This base plate of a classroom robot (1,000 a year; x forward from the drive axle, y = 0 on the centre line) lies between 3 mm side plates with inner faces at y = ±50, in slots 3.3 high, 16.3 long at x = 0 and 17.3 long at x = 91. It carries, on M3 screws, a castor (x = 138.25 and 161.75, y = ±15), a cell holder (x = -14, y = ±9, solder tags through at y = ±22) and a hanging sensor bar (x = 86.4 and 95.6, y = ±59.5) whose middle is seen from above at x = 83.5 to 116; also four heat-set spacers with spigots knurled to 4.4 mm for 4 mm holes (x = 13.5 and 68.5, y = ±39.6), plugs hanging through at x = 15 to 25.5, y = -31.5 to 25.5, and a 13.5 x 8.5 snap-in switch at (-21, -43). A hand presses 100 N at the origin; a cross plate at x = -12 props the deck beyond y = ±29.

The slots call for a sheet of about 3 mm and the spacers for a plastic that melts, so I cut 3 mm extruded acrylic by laser, with every opening in the same pass.

Tabs 16 mm long at the axle go through the side plates. Ears 17 mm long reach y = ±65 to carry the sensor bar's screws.

The hand load falls on the strip from x = -34 to 13, 47 mm wide. Right over the props the stress is 100 x 58/4 / 70 = 21 MPa, and between the side plates alone 36 MPa, which acrylic bears briefly.

A window from x = 75 to 133.5 shows the sensor bar's middle 90 mm. Its front corners are cut 24.5 mm, which leaves broad diagonal arms to the castor. A 14 x 60 opening passes the plugs with at least 1.5 mm to spare, and 10 mm holes clear the solder tags. The nose corners are cut 30 mm, which shortens the sweep about the axle from 174 to 168 mm.

The part in CadQuery (millimetres):

```python
"""Deck."""

import cadquery as cq

SIDES = (-1, 1)  # right, left
M3_CLEAR = 3.4
SHEET = 3
DECK_REAR, DECK_NOSE, DECK_HALF, NOSE_CUT = -34, 166.5, 50, 30
WINDOW_REAR, WINDOW_FRONT, WINDOW_HALF, WINDOW_CUT = 75, 133.5, 45, 24.5
EAR_X, EAR_LENGTH, EAR_HALF, CORNER_R = 91, 17, 65, 0.5
TAB_LENGTH = 16
SOCKET_WINDOW, SOCKET_WINDOW_Y = (14, 60), -3  # lets the carrier's lower sockets through
LEAD_HOLE = 10  # for the holder's solder tags
SPIGOT_D = 4  # holes for the heat-set spacers, whose 4.4 mm knurls are melted into the deck
CASTOR_X = 150
CASTOR_HOLES = (23.5, 30)
CASTOR_POSTS = [(CASTOR_X + a * CASTOR_HOLES[0] / 2, b * CASTOR_HOLES[1] / 2) for a in SIDES for b in SIDES]
HOLDER_X = -14
HOLDER_SCREWS = [(0, s * 9) for s in SIDES]  # between the cells
TAG_Y = 22
SWITCH_AT = (-21, -43)
SWITCH_CUT = (13.5, 8.5)
CARRIER_X = 6.5
CARRIER_HOLES = [(x, s * 39.6) for x in (7, 62) for s in SIDES]
SOCKET_X = 13.5
BAR_POSTS = [(EAR_X + a * 4.6, s * 59.5) for a in SIDES for s in SIDES]


def shifted(at, places):
    return [(at[0] + x, at[1] + y) for x, y in places]


plate = (
    cq.Workplane("XY", origin=(DECK_REAR, 0, 0))
    .box(DECK_NOSE - DECK_REAR, 2 * DECK_HALF, SHEET, centered=(False, True, False))
    .edges("|Z and >X")
    .chamfer(NOSE_CUT)
    .edges("|Z and >X")
    .fillet(2 * CORNER_R)
)
ears = (
    cq.Workplane("XY", origin=(EAR_X, 0, 0))
    .rect(EAR_LENGTH, 2 * EAR_HALF)
    .extrude(SHEET)
    .edges("|Z")
    .fillet(CORNER_R)
)
tabs = cq.Workplane("XY").rect(TAB_LENGTH, 2 * (DECK_HALF + SHEET)).extrude(SHEET)

window = (
    cq.Workplane("XY", origin=(WINDOW_REAR, 0, 0))
    .box(WINDOW_FRONT - WINDOW_REAR, 2 * WINDOW_HALF, SHEET, centered=(False, True, False))
    .edges("|Z and >X")
    .chamfer(WINDOW_CUT)
    .edges("|Z")
    .fillet(CORNER_R)
)
socket_window = (
    cq.Workplane("XY", origin=(CARRIER_X + SOCKET_X, SOCKET_WINDOW_Y, 0))
    .rect(*SOCKET_WINDOW)
    .extrude(SHEET)
    .edges("|Z")
    .fillet(2)
)
holes = (
    cq.Workplane("XY")
    .pushPoints([SWITCH_AT])
    .rect(*SWITCH_CUT)
    .pushPoints([(HOLDER_X, s * TAG_Y) for s in SIDES])
    .circle(LEAD_HOLE / 2)
    .pushPoints(CASTOR_POSTS + BAR_POSTS + shifted((HOLDER_X, 0), HOLDER_SCREWS))
    .circle(M3_CLEAR / 2)
    .pushPoints(shifted((CARRIER_X, 0), CARRIER_HOLES))
    .circle(SPIGOT_D / 2)
    .extrude(SHEET)
)

result = plate.union(ears).union(tabs).cut(window).cut(socket_window).cut(holes)
```
